- Holds a racing quadcopter on a shelf, 25° nose down, for display. 1,000 a year, indoors.
- Datum: shelf at z = 0, nose toward −y. The craft's own origin, on its flat underside, lies at (0, 5, 110).
- In the craft's tilted frame, the underside is free for support around (±12, −57) and (±9, 9). Screw heads elsewhere stand up to 2 mm below it.
- The 3 mm bottom plate's front edge slants on each side from (17, −60.5) to (29.5, −47), and may be used as a stop.
- Bare craft: 360 g, centred near y 5, z 17 in its frame. Pack: 220 g near y 5, z 55. Action camera: 150 g on the nose.
- Must stay upright on a 10° slope bare or with the pack, and on 7.5° with the camera too.
- Foot within 100 by 80 mm. The craft lifts off without tools.

The load is small: with everything aboard, 0.73 kg × 9.81 × sin 25° = 3 N tries to slide the craft forward. Tipping decides the shape. The foot spreads to about 80 by 63 mm, with a blunt toe in front and its widest corners behind.

Leaning lattices rise from it to a tilted cradle. Printing them as one piece in PA12 powder needs neither a mould nor supports, so the crossing struts and closed windows cost no extra set-ups. Struts are 4 mm thick with 1.6 mm edge rounding.

The cradle lies 2.5 mm below the craft, which is deeper than the tallest screw head. Four small cones bridge that gap and carry the weight. At the front, a beam rises into two horns cut to the plate's outline, and these take the sliding force. The slope limits are met by estimate, with under a degree in hand, so they need a test.

The model, in FreeCAD:

```python
"""Display stand. It stays upright on a slope of 10 degrees, bare or with a pack on the craft, and of 7.5 with an action camera on the nose as well."""

import math
import FreeCAD as App
import Part
from FreeCAD import Vector

NOSE_DOWN = 25  # the craft's pitch on its stand
CRAFT_AT = (0, 5, 110)
BOTTOM_T = 3
ARM_T = 5
CLAMP_T = 2
MAIN_STANDOFF = 23
ARM_TOP = BOTTOM_T + ARM_T
CLAMP_TOP = ARM_TOP + CLAMP_T
TOP_Z = CLAMP_TOP + MAIN_STANDOFF
LOBE_R = 58
LOBE_HALF = 7.5
WAIST = 21
BOTTOM_NOSE = [(0, -55.5, 5), (7, -62, 4), (17, -60.5, 6), (29.5, -47, 1.5), (27, -43.5, 1.5), (20.5, -48, 5), (15, -47, 2), (15, -35, 2), (23, -33.6, 4)]
BOTTOM_TAIL = [(14.5, 25.1, 5), (14.5, 65, 8), (12, 77, 4), (0, 75, 10)]
STRUT_T, STRUT_ROUND = 4, 1.6
TOE, FOOT_CORNER, SIDE_LEAN, FORK_FOOT, FORK_LEAN = (6.5, -34.5), (38, 9), 10.5, -31, 12
HEEL, BACK_LEAN, SILL_H = (13, 23.5), 4.5, 5.5  # the foot bows out under the back post
NODE_AT, BRACE_LEAN = 29, 22
STEM = [(-3, 10, 6.3), (3, 8.4, 5.6), (10, 5.6, 4.6), (18, 4.1, 3.9), (26, 3.7, 3.5), (32, 3.8, 2.8), (35, 2.6, 1.2)]  # height, half width, half depth
STAND_SIDE = [(-3, -5, 2), (55.5, -5, 2), (55.5, 5, 8), (35.5, 55, 30), (37.5, 124, 2), (32.5, 124, 2), (28.5, 46, 30), (24.5, 6, 9), (2.6, 6, 6), (-1.4, 24, 1), (-4.6, 24, 1)]
STAND_SIDE_WINDOW = [(28.8, 6, 5), (50.8, 6, 4.5), (33.4, 49, 1.5)]
STAND_BACK = [(15.5, -5, 2), (15.5, 5, 4), (4.5, 36, 40), (4, 124, 2)]
STAND_FORK = [(2.2, 18, 2), (2.8, 29, 25), (20.5, 66, 40), (28.5, 82.5, 2)]
STAND_FORK_WINDOW = [(0, 33, 2), (19.8, 75.5, 3)]
STAND_BRACE = [(2.2, -2, 2), (6.5, 22, 40), (6.5, 45, 60), (13, 100, 2)]
STAND_BRACE_WINDOW = [(0, 14, 1), (8.6, 95, 2)]
SADDLE = [  # across; middle, half height and half depth of its oval section
    (0, 80, 4.2, 4), (10, 80, 4.5, 4.2), (16, 80, 5.6, 4.4), (20.5, 82, 8.5, 4.5), (24, 87, 11.5, 4.2), (27, 88.5, 11, 3.3), (29, 88, 8, 1.8), (29.6, 87, 4.5, 0.7)]
CRADLE = [(23, -60, 3), (23, -48, 8), (14, 2, 10), (13, 18, 5)]  # in the craft's frame
CRADLE_WINDOW = [(18.5, -54, 3), (11.5, -19, 3)]
CRADLE_DROP, RESTS = 2.5, [(-12, -57), (12, -57), (-9, 9), (9, 9)]
X_AXIS, Z_AXIS = Vector(1, 0, 0), Vector(0, 0, 1)


def polar(r, angle, across=0):
    """The point r along a direction and `across` to its left."""
    c, s = math.cos(math.radians(angle)), math.sin(math.radians(angle))
    return r * c - across * s, r * s + across * c


def outline(corners):
    """A face from corners (x, y, radius), each rounded by a tangent arc."""
    points, ends, edges = [Vector(x, y, 0) for x, y, _ in corners], [], []
    for k, (_, _, radius) in enumerate(corners):
        p = points[k]
        back, on = (points[k - 1] - p).normalize(), (points[(k + 1) % len(points)] - p).normalize()
        half = math.acos(back.dot(on)) / 2
        run = radius / math.tan(half)
        ends.append((p + back * run, p + (back + on).normalize() * (radius / math.sin(half) - radius), p + on * run))
    for k, (first, middle, last) in enumerate(ends):
        edges.append(Part.LineSegment(ends[k - 1][2], first).toShape())
        edges.append(Part.Arc(first, middle, last).toShape())
    return Part.Face(Part.Wire(edges))


def flipped(corners):
    return [(-x, y, r) for x, y, r in reversed(corners)]


def symmetric(half):
    return outline(half + [c for c in flipped(half) if c[0]])


def lobe(angle, half, corner):
    """The two corners of a plate's lobe along an arm."""
    return [(*polar(LOBE_R, angle, side * half), corner) for side in (-1, 1)]


def bottom_edge():
    return symmetric(BOTTOM_NOSE + lobe(-45, LOBE_HALF, 4) + [(WAIST, LOBE_HALF * math.sqrt(2) - WAIST, 10), (WAIST, WAIST - LOBE_HALF * math.sqrt(2), 10)]
                     + lobe(45, LOBE_HALF, 4) + BOTTOM_TAIL)


def tilted(at, angle):
    """A placement at a point, turned about x."""
    return App.Placement(Vector(*at), App.Rotation(X_AXIS, angle))


def placed(shape, placement):
    return shape.transformed(placement.toMatrix())


CRAFT = tilted(CRAFT_AT, NOSE_DOWN)


def lattice(edge, *windows):
    """One flat side of the stand, with rounded struts."""
    low, up = Vector(0, 0, -STRUT_T / 2), Vector(0, 0, STRUT_T)
    side = edge.translated(low).extrude(up)
    for window in windows:
        side = side.cut(window.translated(low).extrude(up))
    return side.makeFillet(STRUT_ROUND, [e for e in side.Edges if e.BoundBox.ZLength < STRUT_T / 2])


def saddle(front):
    """The front beam, which rises into two horns; the bottom plate's nose leans on them."""
    sections = []
    for x, middle, high, deep in [(-x, *rest) for x, *rest in SADDLE[:0:-1]] + SADDLE:
        oval = Part.Ellipse(Vector(x, middle + high, 0), Vector(x, middle, deep), Vector(x, middle, 0))
        sections.append(placed(Part.Wire(oval.toShape()), front))
    beam = Part.makeLoft(sections, True, False, False, 8)
    return beam.cut(placed(bottom_edge().extrude(Vector(0, 0, TOP_Z)), CRAFT))


def stem(front):
    """The front post, which flares into a blunt toe."""
    sections = []
    for height, wide, deep in STEM:
        oval = Part.Ellipse(Vector(-wide, height, 0), Vector(0, height, deep), Vector(0, height, 0))
        sections.append(placed(Part.Wire(oval.toShape()), front))
    return Part.makeLoft(sections, True, False, False, 8)


heading = math.degrees(math.atan2(FOOT_CORNER[1] - TOE[1], FOOT_CORNER[0] - TOE[0]))
flank = placed(lattice(outline(STAND_SIDE), outline(STAND_SIDE_WINDOW)),
               App.Placement(Vector(*TOE), App.Rotation(Z_AXIS, heading) * App.Rotation(X_AXIS, 90 - SIDE_LEAN)))
run = Vector(*FOOT_CORNER) - Vector(*HEEL)
sill = placed(lattice(outline([(-1, -5, 2), (run.Length, -5, 2), (run.Length, SILL_H, 2), (-1, SILL_H, 2)])),
              App.Placement(Vector(*HEEL), App.Rotation(Z_AXIS, math.degrees(math.atan2(run.y, run.x))) * App.Rotation(X_AXIS, 90)))
front, cradle_z = tilted((0, FORK_FOOT, 0), 90 + FORK_LEAN), -CRADLE_DROP - STRUT_T / 2

right = flank.fuse(sill)
stand = right.fuse(right.mirror(Vector(0, 0, 0), X_AXIS))
stand = stand.fuse(placed(lattice(symmetric(STAND_BACK)), tilted((0, HEEL[1], 0), 90 + BACK_LEAN)))
stand = stand.fuse(placed(lattice(symmetric(STAND_BRACE), symmetric(STAND_BRACE_WINDOW)),
                          front * tilted((0, NODE_AT, 0), -FORK_LEAN - BRACE_LEAN)))
stand = stand.cut(placed(Part.makeBox(300, 300, 150, Vector(-150, -150, cradle_z + 0.3)), CRAFT))
stand = stand.fuse(placed(lattice(symmetric(STAND_FORK), symmetric(STAND_FORK_WINDOW)), front))
stand = stand.fuse(stem(front))
stand = stand.cut(Part.makeBox(300, 300, 50, Vector(-150, -150, -50)))
stand = stand.fuse(placed(lattice(symmetric(CRADLE), symmetric(CRADLE_WINDOW)), CRAFT * tilted((0, 0, cradle_z), 0)))
stand = stand.fuse(saddle(front))
# keep the screw heads off the cradle
stand = stand.fuse([placed(Part.makeCone(3, 2.2, -cradle_z, Vector(x, y, cradle_z)), CRAFT) for x, y in RESTS])

result = stand.removeSplitter()
Part.show(result)
```
